When a lifting beam is lowered, each end rests on a bracket at a corner of the platform. This is the bracket's back plate.

- Datum: the lower inner corner of a pad on the frame, 235 x 235 mm; u runs outward along the frame, v up.
- The pad has M20 threads at u = 30, 90, 150 and 210 on v = 208, and at u = 30, 90 and 150 on v = 35 and 127. Its 16 mm dowels are at u = 60 and 120, v = 81. A 6 mm cable passes at u = 120, v = 140.
- The beam rests at u = 430, 52 mm out from the pad, with up to 63 kN if a load is set on the beam's ends.
- Three 25 mm ribs at v = 12.5, 92 and 171.5 carry the rest. Between them, 100 mm tubes stand on its axis.
- The lowered beam's underside is at v = 235 from u = 280 outward.
- 24 a year.

The rest overhangs the pad by 195 mm, so the plate works as a short cantilever on its edge. I cut it from 20 mm S355, 305 mm long and 235 high. Through the three bolt holes at u = 150, the moment of 63 kN x 280 mm gives about 140 MPa, with the ribs and the outermost bolt ignored.

Two fingers, 53.5 mm high, reach 87 mm further between the ribs to meet the tubes, so plate, ribs and tubes can be welded together. They have 0.5 mm of play to each rib for assembly.

The upper outer corner is cut off by 60 x 40 mm. Without that, the plate's top edge would touch the lowered beam; now it stays 19 mm clear.

Ten 22 mm holes take the bolts. The dowel holes are reamed together with the pad after welding, so weld distortion doesn't matter to them. A 10 mm hole passes the cable and its bush.

The part in build123d (millimetres):

```python
"""Bracket plate, drawn where it stands on the platform: x = u + 2295, y = v + 345, and z = 0 is the middle of its thickness."""

import math
from functools import cache
from build123d import *

THICK = 20
WALL_X = 940
DOWEL_GRIP = 0.03  # a dowel is pressed into a hole reamed this much under its size
BEAM_Y = 2725
CORNER_X = 1052
BRACKET_PAD_Y, BRACKET_PAD_Z, BRACKET_PAD_T = 2295, (345, 580), 60
BRACKET_X = WALL_X + BRACKET_PAD_T
BRACKET_Y = 2600
BRACKET_BEVEL = (60, 40)
RIB_T = 25
RIB_Z = (357.5, 437, 516.5)
BRACKET_BOLTS = [(y, 553) for y in (2325, 2385, 2445, 2505)] + [(y, z) for y in (2325, 2385, 2445) for z in (380, 472)]
BRACKET_DOWELS = [(2355, 426), (2415, 426)]
BRACKET_SLEEVE_D = 100
RIB_GAP = RIB_Z[1] - RIB_Z[0] - RIB_T
STOP_LEAD = (2415, 485, 10)
CUT = Mode.SUBTRACT
CLEAR = {3: 3.4, 4: 4.5, 5: 5.5, 6: 6.6, 8: 9, 10: 11, 12: 13.5, 16: 17.5, 20: 22}


def span(x0, x1, y0, y1, r=0, mode=Mode.ADD):
    """A rectangle between two corners, in the open sketch."""
    window((x0 + x1) / 2, (y0 + y1) / 2, x1 - x0, y1 - y0, r, mode)


def window(x, y, w, h, r=0, mode=CUT):
    with Locations((x, y)):
        RectangleRounded(w, h, r, mode=mode) if r else Rectangle(w, h, mode=mode)


def rounds(points, d, mode=CUT):
    with Locations(*points):
        Circle(d / 2, mode=mode)


def outline(*points):
    area = sum(a[0] * b[1] - b[0] * a[1] for a, b in zip(points, points[1:] + points[:1]))
    Polygon(*(points if area > 0 else points[::-1]), align=None)


RIB_ROOT = BRACKET_X + THICK
SLEEVE_LEVELS = [z + RIB_T / 2 for z in RIB_Z[:2]]
FINGER_Y = BEAM_Y - math.sqrt((BRACKET_SLEEVE_D / 2) ** 2 - (CORNER_X - RIB_ROOT) ** 2)


@cache
def make_bracket_plate():
    low, high = BRACKET_PAD_Z
    with BuildPart() as p:
        with BuildSketch():
            outline((BRACKET_PAD_Y, low), (BRACKET_Y, low), (BRACKET_Y, high - BRACKET_BEVEL[1]), (BRACKET_Y - BRACKET_BEVEL[0], high), (BRACKET_PAD_Y, high))
            for z in SLEEVE_LEVELS:  # fingers between the ribs, out to the sleeves
                span(BRACKET_Y, FINGER_Y, z + 0.5, z + RIB_GAP - 0.5)
            rounds(BRACKET_BOLTS, CLEAR[20])
            rounds([STOP_LEAD[:2]], STOP_LEAD[2])
            rounds(BRACKET_DOWELS, 16 - DOWEL_GRIP)
        extrude(amount=THICK / 2, both=True)
    return p.part


result = make_bracket_plate()
```
